- Holds a drone's folded rear arm against the aircraft in the van. The arm snaps in and is pulled out by hand.
- Datum: a point midway up the side beam's outer face; x outward, y up the face and square to the arm.
- Arm tube: 50 mm, carbon. Folded, its centre lies at x 101, y 58, and it runs about 7° out of parallel with the face.
- It arrives almost straight along −x, swinging about a hinge 192 mm away.
- It should let go at about 100 N on the tube, some 27 N at the arm's end, 717 mm out.
- Beam: 72 mm high, 1.5 mm wall, closed inside.
- Must not scratch the tube. Cold mornings, dust.
- 60,000 a year.

The tube rests well away from the beam, so the clip is a fork on a strut. All of it is one moulding in glass-filled nylon, which is gentler on carbon than metal and needs no separate spring.

The fork opens outward, along the tube's path. Its mouth is about 42 mm wide for a 50 mm tube, so each jaw spreads 4 mm. The throat reaches 33 mm behind the tube's middle, far deeper than the tube needs, because long jaws bend more gently: about 1.5 × 3.5 × 4 / 44² = 1.1% strain. The release force sets their thickness, 3.5 mm. In nylon that has taken up moisture (6000 MPa), a jaw pushes back with 6000 × 36 × 3.5³ / (4 × 44³) = 27 N per mm of spread. The pull peaks near 3 mm of spread, where the tube's slope and friction turn about 0.6 of that push into pull: 2 × 27 × 3 × 0.6 = 97 N. Jaws 2.75 mm thick would let go at 47 N, half of what is asked. That release force is an estimate, to be tested; dry nylon is stiffer by over half, which takes the pull to some 150 N, so test both states.

The clip is 36 mm wide, and its lips stand 2.5 mm further out than a square tube would need, which leaves room for the 7° skew. The strut is hollowed from both sides to a thin web with ribs round its edge. A 56 × 40 mm foot spreads the load over four blind rivets in the thin beam.

CAD program (build123d, mm):

```python
"""Rear clip."""

import math
from collections import namedtuple
from build123d import *

DRAFT = 1.5
WALL = 2  # mouldings and small castings
INSIDE_R = WALL / 2
ROOT_R = WALL / 4
SIDES = (1, -1)
End = namedtuple("End", "name way z sweep droop length hinge_roll pod_roll")
FRONT = End("front", 1, 494, 30, 0, 748, -9, 4.5)
REAR = End("rear", -1, 604, 31.3, 2.5, 717, 7, 7)
ROOT_X, ROOT_Y = 205, 344
FOLD = 114
TUBE_D = 50
HINGE_Y = -30
CLIP_X = {"front": 215, "rear": 192}  # where along a folded arm its clip holds it
CLIP_W, CLIP_WALL, CLIP_RIB, CLIP_FOOT = 36, 4, 2.4, (56, 40)
CLIP_JAW = 3.75  # 3.5 mm of jaw and 0.25 mm of play round the tube
CLIP_THROAT = 33
CLIP_LIP = 57
CLIP_RIVETS = [(s * 18, t * 14) for s in SIDES for t in SIDES]
TRAY_IN = 269
BEAM_X = 157
BEAM_W = 34
BEAM_SLOPE = math.degrees(math.atan2(REAR.z - FRONT.z, 2 * TRAY_IN))
ADD = Mode.ADD
CUT = Mode.SUBTRACT
X = Vector(1, 0, 0)
Z = Vector(0, 0, 1)


def sin(angle):
    return math.sin(math.radians(angle))


def cos(angle):
    return math.cos(math.radians(angle))


def tan(angle):
    return math.tan(math.radians(angle))


def spot(frame, *point):
    """A point of a frame, seen from outside it."""
    return (frame * Pos(*point)).position


def heading(frame, way):
    return spot(frame, way) - frame.position


def corner_arc(before, corner, after, radius):
    """Start, middle and end of the arc that rounds a corner."""
    a, b = (before - corner).normalized(), (after - corner).normalized()
    half = a.get_angle(b) / 2
    return corner + a * (radius / tan(half)), corner + (a + b).normalized() * (radius / sin(half) - radius), corner + b * (radius / tan(half))


def outline(points, radius, inset=0.0):
    """Sketch of an anticlockwise polygon with round corners; a third number is that corner's own radius."""
    corners = [Vector(*p[:2]) for p in points]
    moved, radii = [], []
    for k, corner in enumerate(corners):
        a, b = (corner - corners[k - 1]).normalized(), (corners[(k + 1) % len(corners)] - corner).normalized()
        moved.append(corner + Z.cross(a + b) * (inset / (1 + a.dot(b))))
        radii.append(max((points[k][2] if len(points[k]) > 2 else radius) - inset * math.copysign(1, a.cross(b).Z), 0.6))
    arcs = [corner_arc(moved[k - 1], p, moved[(k + 1) % len(moved)], radii[k]) for k, p in enumerate(moved)]
    return Face(Wire([e for k, arc in enumerate(arcs) for e in (Edge.make_line(arcs[k - 1][2], arc[0]), Edge.make_three_point_arc(*arc))]))


def rect(x0, x1, y0, y1, radius, inset=0.0):
    (x0, x1), (y0, y1) = sorted((x0, x1)), sorted((y0, y1))
    return outline([(x0, y0), (x1, y0), (x1, y1), (x0, y1)], radius, inset)


def polygon(points):
    return Face(Wire.make_polygon([Vector(*p) for p in points]))


def pad(sketch, start, end, on=Plane.XY, draft=DRAFT, mode=ADD):
    """Extrudes a sketch between two heights over a plane; it narrows from start to end by the draft."""
    sketch = sketch if sketch.normal_at().Z > 0 else -sketch
    prism = extrude(sketch, abs(end - start), taper=draft, mode=Mode.PRIVATE).solid()
    add(on.location * Pos(0, 0, start) * (prism if end > start else prism.mirror(Plane.XY)), mode=mode)


def turned(profile, on=Plane.XY, at=(0, 0), mode=ADD):
    """Revolves a profile of (radius, height) about a plane's normal."""
    add(on.location * Pos(*at) * revolve(polygon([(r, 0, z) for r, z in profile]), Axis.Z, mode=Mode.PRIVATE).solid(), mode=mode)


def inside_corners(piece, sharp=15):
    """The edges at which two faces of a piece meet in a notch, turning by more than sharp degrees."""
    sides = {}
    for face in piece.faces():
        for edge in face.edges():
            sides.setdefault(edge, []).append(face.normal_at(edge @ 0.5))
    return ShapeList(edge for edge, ways in sides.items() if ways[0].get_angle(ways[-1]) > sharp and ways[0].cross(ways[-1]).dot(edge % 0.5) < 0)


def lying_at(edges, *heights, axis=Axis.Z):
    """Those edges that lie at one of the heights."""
    return ShapeList(edge for edge in edges if any(all(abs((edge @ share).dot(axis.direction) - h) < 0.01 for share in (0, 0.5, 1)) for h in heights))


def round_corners(piece, *seats, axis=Axis.Z):
    """Rounds a moulding's inside corners; those round the screw seats at the heights given leave room for the heads."""
    fillet((corners := inside_corners(piece)) - lying_at(corners, *seats, axis=axis), INSIDE_R)
    if seats:
        fillet(lying_at(inside_corners(piece), *seats, axis=axis), ROOT_R)


def hole(at, along, d, depth, **more):
    return {"at": Vector(at), "along": Vector(along), "d": d, "depth": depth, **more}


def drill(holes):
    """Cuts drilled, reamed, countersunk and tapped holes."""
    for h in holes:
        r, depth = h.get("ream", h["d"]) / 2, h["depth"]
        mouth = [(r, -1)]
        if "tap" in h:
            mouth = [(h["tap"] / 2, -1), (h["tap"] / 2, h["tap_depth"]), (r, h["tap_depth"])]
        if "countersink" in h:
            mouth = [(h["countersink"] / 2, -1), (h["countersink"] / 2, 0), (r, h["countersink"] / 2 - r)]
        turned([(0, -1), *mouth, (r, depth), (0, depth)], Plane(h["at"], z_dir=h["along"]), mode=CUT)


def arm_line(side, end):
    sweep = end.way * end.sweep
    return Pos(side * ROOT_X, end.way * ROOT_Y, end.z) * Rot(0, 0, sweep if side > 0 else 180 - sweep) * Rot(0, end.droop, 0)


def root_frame(side, end):
    """The hinge lies toward -y and the lock toward +y; two of the four roots are fitted upside down."""
    hand = side * end.way
    return arm_line(side, end) * Rot(-hand * end.hinge_roll + (0 if hand > 0 else 180), 0, 0)


def beam_frame(side):
    return Pos(side * BEAM_X, 0, (FRONT.z + REAR.z) / 2) * Rot(-BEAM_SLOPE, 0, 0)


def folded_tube(side, end, fold=FOLD):
    """Where the folded arm's tube lies in its clip."""
    return root_frame(side, end) * Pos(0, HINGE_Y, 0) * Rot(0, 0, -fold) * Pos(CLIP_X[end.name], -HINGE_Y, 0)


def clip_place(side, end):
    """On the middle of the side beam's outer face: x outward, y toward the folded tube, z along it."""
    tube = beam_frame(side).inverse() * folded_tube(side, end)
    at, along = tube.position, heading(tube, X)
    foot = Vector(side * BEAM_W / 2, at.Y + at.Z * along.Z / along.Y, 0)
    return beam_frame(side) * Plane(foot, x_dir=side * X, z_dir=(side * X).cross(at - foot)).location


def clip_seat(end):
    """In the clip: on the folded tube's middle, facing the tube as it swings in."""
    at, before = ((clip_place(1, end).inverse() * folded_tube(1, end, fold)).position for fold in (FOLD, FOLD - 4))
    return Plane((at.X, at.Y, 0), x_dir=(before.X - at.X, before.Y - at.Y, 0), z_dir=Z)


def arm_clip(end):
    """Two jaws on a ribbed strut. They spread 4 mm each, and let the tube go at about 100 N."""
    tube = clip_place(1, end).inverse() * folded_tube(1, end)
    skew, r, half = abs(heading(tube, X).X) * CLIP_W / 2 + 0.2, TUBE_D / 2, CLIP_FOOT[0] / 2
    seat, sunk = clip_seat(end), CLIP_RIB + 0.2  # the strut's end ribs lie within the foot and the fork
    low, high = (spot(seat.location, sunk - CLIP_THROAT - CLIP_JAW, v) for v in (-18, 22))
    strut = [(CLIP_WALL - sunk, 1 - half), (low.X, low.Y), (high.X, high.Y), (high.X - 8, high.Y), (CLIP_WALL - sunk, half - 1)]
    fork = [(-CLIP_THROAT, -r, 5), (skew + r, -r), (skew + r, r), (-CLIP_THROAT, r, 5)]
    lip = (skew + r * cos(CLIP_LIP), r * sin(CLIP_LIP))
    mouth = [(0, -lip[1]), (lip[0] + 1, -lip[1]), (lip[0] + 31, -lip[1] - 21), (lip[0] + 31, lip[1] + 21), (lip[0] + 1, lip[1]), (0, lip[1])]
    with BuildPart() as clip:
        pad(outline(strut, 1), 0, 8, draft=1)
        pad(outline(strut, 3.7, CLIP_RIB), 8, CLIP_RIB / 2, draft=1, mode=CUT)
        round_corners(clip)
        pad(rect(0, CLIP_WALL, -half, half, 1), 0, CLIP_FOOT[1] / 2, draft=0.55)
        pad(outline(fork, r - 0.2, -CLIP_JAW), 0, CLIP_W / 2, seat, 0.55)
        pad(outline(fork, r - 0.2, -0.25), CLIP_W / 2, 0, seat, 0.55, CUT)
        pad(outline(mouth, 2, -0.2), CLIP_W / 2, 0, seat, 0.55, CUT)
        mirror(about=Plane.XY)
    return clip.part


def arm_clip_holes():
    return [hole((CLIP_WALL, *at), -X, 4.1, CLIP_WALL + 1) for at in CLIP_RIVETS]


blank = arm_clip(REAR)
holes = arm_clip_holes()

with BuildPart() as piece:
    add(blank)
    drill(holes)

result = piece.part
```
